A slurry pump's shaft runs upright in a housing that stands on the pump and carries the hydraulic motor. Heights are from its foot face.

- Below: a seal carrier with a 46.95 mm spigot, 5.4 mm high, an O-ring of 48 × 2 mm round it, and four M8 screws on a 118 mm circle.
- Two taper roller bearings, 47 mm outside, at about 6 to 21 mm and 52 to 67 mm.
- A shaft coupling, 38 mm across, from 68 to 122 mm.
- On top, at 132 mm: motor flange ISO 3019-2, 80 mm spigot 8 mm deep, four M8 on a 100 mm circle.
- Torque 40 N m. Thrust at most 4.4 kN.
- It holds an oil bath with a hose port and a filling port, both M14 × 1.5, and takes an M8 ring bolt near the top.
- Under 10 m of water. 60 a year.

A round foot, a square flange and a hollow column between them would waste most of a steel bar, so this is a sand casting in ductile iron. It is cast on its side round a core, parted across the flange's corners. The flats then slope away from the joint and leave the sand freely.

Both bearings sit in one straight 47 mm bore, cut from the foot side. The bore ends at 67 mm in a shoulder for the upper bearing; 4.4 kN on that ring is about 9 MPa. Above it a 40 mm bore clears the coupling by 1 mm all round.

The column is 80 mm square, so its flats give the two ports level faces. The filling port is at 88 mm, above both bearings, so the oil covers them. The foot is 138 mm across and 14 mm thick, with a 53 mm recess for the O-ring. The flange matches the motor at 92 mm square.

The model, in build123d:

```python
"""Pump housing. Its foot face lies at z = 118, so heights here are 118 mm more than those from the foot face."""

from math import cos, radians, sin
from build123d import *

PITCH = {3: 0.5, 4: 0.7, 5: 0.8, 6: 1, 8: 1.25, 10: 1.5, 12: 1.75, 14: 1.5, 16: 2, 18: 1.5, 22: 1.5}  # M14, M18 and M22 are the fine threads of ISO 9974 oil ports
CLEAR = {3: 3.4, 4: 4.5, 5: 5.5, 6: 6.6, 8: 9, 10: 11, 12: 13.5, 16: 17.5, 20: 20.5, 22: 22.5, 36: 36.5}
SEAT_TIGHT = 0.02
PUMP_TURN = 45
STACK_PCD, STACK_ANGLE = 118, -20
SEAL_TOP = 118
FOOT_TOP = 132
PUMP_TOP = 250
PUMP_COLUMN = 80
PUMP_BEARING, PUMP_BEARING_ZS = (25, 47, 15), (124, 170)  # two 32005, face to face
FOOT_RECESS = (53, 1.6)  # takes an O-ring
PUMP_FLANGE, PUMP_SPIGOT, PUMP_PCD = 92, 80, 100  # ISO 3019-2, 80 B4
OIL_PORT = Plane((PUMP_COLUMN / 2 - 2, 0, 160), (0, 0, 1), (1, 0, 0)).location
FILL_PORT = Plane((0, PUMP_COLUMN / 2 - 2, 206), (0, 0, 1), (0, 1, 0)).location
HANDLE_SEAT = Plane((0, -PUMP_FLANGE / 2, 235), (1, 0, 0), (0, -1, 0)).location
BASE, HANG = (Align.CENTER, Align.CENTER, Align.MIN), (Align.CENTER, Align.CENTER, Align.MAX)
CUT = Mode.SUBTRACT


def polar(r, angle):
    return r * cos(radians(angle)), r * sin(radians(angle))


def ring(pcd, count, start=0):
    return [polar(pcd / 2, start + 360 * k / count) for k in range(count)]


def outline(*points, plane=Plane.XY):
    """A closed outline through points (x, y) or (x, y, corner radius)."""
    area = sum(a[0] * b[1] - a[1] * b[0] for a, b in zip(points, points[1:] + points[:1]))
    with BuildSketch(plane) as sketch:
        Polygon(*[p[:2] for p in points[::1 if area > 0 else -1]], align=None)
        for x, y, radius in (p for p in points if len(p) == 3):
            fillet(sketch.vertices().sort_by_distance((x, y, 0))[0], radius)
    return sketch.sketch


def half_section(*points):
    """Points (radius, height), to revolve about z."""
    return outline(*points, plane=Plane.XZ)


def tapped(d, depth):
    """A blind thread, drilled three pitches deeper."""
    Cylinder(d / 2, depth, align=HANG, mode=CUT)
    Cylinder(round(d - PITCH[d] + 0.01, 1) / 2, depth + 3 * PITCH[d], align=HANG, mode=CUT)


def pump_housing_casting(stock=0):
    low, top = SEAL_TOP - 2 * stock, PUMP_TOP + 2 * stock
    with BuildPart() as part:
        with BuildSketch(Plane.XY.offset(top)):
            RectangleRounded(PUMP_FLANGE, PUMP_FLANGE, 8)
        extrude(amount=229 - top)
        with BuildSketch(Plane.XY.offset(229)):
            RectangleRounded(PUMP_FLANGE, PUMP_FLANGE, 8)
        with BuildSketch(Plane.XY.offset(219)):
            RectangleRounded(PUMP_COLUMN, PUMP_COLUMN, 18)
        loft()
        with BuildSketch(Plane.XY.offset(FOOT_TOP)):
            RectangleRounded(PUMP_COLUMN, PUMP_COLUMN, 18)
        extrude(amount=219 - FOOT_TOP)
        revolve(half_section((0, low), (69, low), (69, FOOT_TOP + 2 * stock), (50, FOOT_TOP + 2 * stock), (50, 141), (38, 148), (0, 148)))
    return part.part


seat, shoulder, spigot = (PUMP_BEARING[1] - SEAT_TIGHT) / 2, PUMP_BEARING_ZS[1] + PUMP_BEARING[2], PUMP_SPIGOT / 2
recess, floor = FOOT_RECESS[0] / 2, SEAL_TOP + FOOT_RECESS[1]
with BuildPart() as part:
    add(pump_housing_casting())
    revolve(half_section((0, SEAL_TOP), (recess, SEAL_TOP), (recess, floor), (seat + 0.5, floor), (seat, floor + 0.5), (seat, shoulder), (20, shoulder), (20, PUMP_TOP - 9),
                         (spigot, PUMP_TOP - 9), (spigot, PUMP_TOP - 1), (spigot + 1, PUMP_TOP), (0, PUMP_TOP)), mode=CUT)
    with Locations([(x, y, FOOT_TOP) for x, y in ring(STACK_PCD, 4, STACK_ANGLE - PUMP_TURN)]):
        Hole(CLEAR[8] / 2, FOOT_TOP - SEAL_TOP)
    with Locations([(x, y, PUMP_TOP) for x, y in ring(PUMP_PCD, 4, 45)]):
        tapped(8, 15)
    with Locations(HANDLE_SEAT):
        tapped(8, 14)
    with Locations(OIL_PORT, FILL_PORT):
        Cylinder(12, 5, align=BASE, mode=CUT)
        Hole(14 / 2, 20)

result = part.part
```
